Design the front membrane for a lab instrument's console: it seals the face against ethanol wipes and shows people where to press. 3,000 a year.

Datum: the console's flat face, its centreline (right positive) and its lower edge. The face is 190 × 209 mm. Positions are x/height in mm.

Round keys, over 12 mm openings: -57, -38 and -19 at heights 23, 41, 59 and 77; also 36/61, with four more 19 mm beside and 17 mm above and below it. Long keys, over 10 mm openings: 20/110 and 49/110. Under each, a switch stem 3.5 mm across stands 0.3 mm proud of the face and moves 0.25 mm, with up to 4 N.

A display frame, 154 × 60 mm with 5 mm corners, centred at 0/156, stands 0.3 mm proud. A 6 mm knob comes through at -57/100. A screwdriver and a lamp need 4.5 mm openings at -70/113 and -57/113.

PET film stands ethanol and repeated bending. Acrylic adhesive, 0.05 mm thick, holds it to the face and seals its edges. The adhesive stops 2 mm short of each key, so that the key gives lightly. At 0.3 mm the film is as thick as the display frame is proud, so it finishes only the adhesive's 0.05 mm above the frame.

The stems already stand 0.3 mm above the face, so a flat film would rest on them and could hold a switch down. Each key is therefore embossed 0.5 mm, which with the adhesive leaves 0.25 mm between film and stem. The raised edge can also be felt through gloves. Its sides slope at 45°, so the film forms over a simple tool and comes off it.

The 17 round keys are 14 mm across, 1 mm larger all round than their openings. The two long ones are 24 × 12 mm.

After forming, a laser cuts the outline, 168 × 185 mm with 7 mm corners, and the window, 0.2 mm clear of the display frame on every side. It also cuts a 7 mm hole for the knob and two of 4.5 mm for the screwdriver and the lamp.

The film alone wouldn't seal at these three holes: ethanol from a wet wipe could run in through the 0.5 mm ring round the knob and through both 4.5 mm holes. A silicone washer, 5.5 mm bore × 12 × 1 mm, is therefore pushed over the knob down to the film. Its bore is 0.5 mm smaller than the knob, so it grips, and it covers 2.5 mm of film all round the hole. A clear PET label, 26 × 10 mm, is stuck over the other two holes, centred at -63.5/113, which leaves about 2 mm between it and the washer. It is peeled off to reach the screw, and a new one is stuck on afterwards.

CAD program (build123d, mm):

```python
"""Keypad. z = 0 is its back; x = 0 is the console's centreline, right positive; y = 0 lies 107 above the face's lower edge.

The constants count x to the left, and heights from 556 below that edge; on_key_board converts them.
"""

from build123d import *

KEYPAD_W, KEYPAD_Z, KEYPAD_T, KEY_D, KEY_RISE = 168, (562, 747), 0.3, 14, 0.5
LCD_Z = 712
BEZEL_W = 154
BEZEL_H = 60
KEY_BOARD_Z = 663
ENTER = (-36, 617)
ROUND_KEYS = [(x, z) for z in (633, 615, 597, 579) for x in (57, 38, 19)] + [(ENTER[0] + u, ENTER[1] + v) for u, v in ((0, 0), (19, 0), (-19, 0), (0, 17), (0, -17))]
LONG_KEY, LONG_KEYS = (24, 12), [(-20, 666), (-49, 666)]
CONTRAST = (57, 656)
LIMIT_TRIMMER = (70, 669)
LIMIT_LAMP = (57, 669)


def holes(places, d, depth=4):
    with Locations(*places):
        Hole(d / 2, depth)


def on_key_board(x, z):
    return -x, z - KEY_BOARD_Z


def make_keys(level):
    with BuildPart() as keys:
        with BuildSketch(Plane.XY.offset(level)):
            with Locations(*[on_key_board(*p) for p in ROUND_KEYS]):
                Circle(KEY_D / 2)
            with Locations(*[on_key_board(*p) for p in LONG_KEYS]):
                RectangleRounded(*LONG_KEY, 2)
        extrude(amount=KEY_RISE, taper=45)
    return keys.part


with BuildPart() as keypad:
    with BuildSketch():
        with Locations(on_key_board(0, sum(KEYPAD_Z) / 2)):
            RectangleRounded(KEYPAD_W, KEYPAD_Z[1] - KEYPAD_Z[0], 7)
        with Locations(on_key_board(0, LCD_Z)):
            RectangleRounded(BEZEL_W + 0.4, BEZEL_H + 0.4, 5.2, mode=Mode.SUBTRACT)
    extrude(amount=KEYPAD_T)
    holes([Pos(on_key_board(*CONTRAST))], 7)  # sealed by a silicone washer on the knob
    holes([Pos(on_key_board(*p)) for p in (LIMIT_TRIMMER, LIMIT_LAMP)], 4.5)  # sealed by a clear label over both
    add(make_keys(KEYPAD_T))
    add(make_keys(0), mode=Mode.SUBTRACT)

result = keypad.part
```
